A satellite antenna with a compass inside has to sit on top of a thin mast. The mast is a carbon tube, 4 mm outside. The antenna weighs 33 g and has a flat underside, 36 mm across. Its 3 mm lead comes out of that underside, centred 13 mm from the middle, and must hang free.

We need the piece between them, 200 a year. It should hold the antenna square to the mast, be as light as practical and leave the compass undisturbed. In a hard landing it sees about 1 N sideways. It lives outdoors.

Both joints are bonded, so I give each enough surface and little else. The antenna rests on a disc 22 mm across and 2 mm thick. That is 380 mm² for adhesive, and its edge stays 0.5 mm clear of the lead.

Below it is a boss 8 mm across with a 4.1 mm bore, 6 mm deep, for the tube. That gives about 75 mm² of bond, ample for 1 N. The bore stops 3 mm below the top face, so the disc stays whole and the tube has a floor to stand on. A cone, 2 mm high, joins boss and disc where the bending is greatest.

Turned in one piece, the disc comes out square to the bore, which is what levels the antenna. 6061-T6 is light and non-magnetic, so the compass is not disturbed. The part is anodised against weather and against contact with the carbon.

The part in CadQuery (millimetres):

```python
"""Antenna seat."""

import cadquery as cq

ROD_BORE = 4.1
DISH_D, DISH_T, DISH_BOSS_D, DISH_BOSS_L, DISH_BORE = 22, 2, 8, 7, 6

DISH_FORM = [(DISH_D / 2, 0), (DISH_D / 2, -DISH_T), (DISH_BOSS_D / 2 + 2, -DISH_T), (DISH_BOSS_D / 2, -DISH_T - 2),
             (DISH_BOSS_D / 2, -DISH_T - DISH_BOSS_L + 1), (DISH_BOSS_D / 2 - 1, -DISH_T - DISH_BOSS_L)]

seat = (
    cq.Workplane("XZ")
    .polyline([(0, 0), *DISH_FORM, (0, DISH_FORM[-1][1])])
    .close()
    .revolve(360, (0, 0, 0), (0, 1, 0))
)
bore = cq.Workplane("XY", origin=(0, 0, DISH_FORM[-1][1])).circle(ROD_BORE / 2).extrude(DISH_BORE)

result = seat.cut(bore)
```
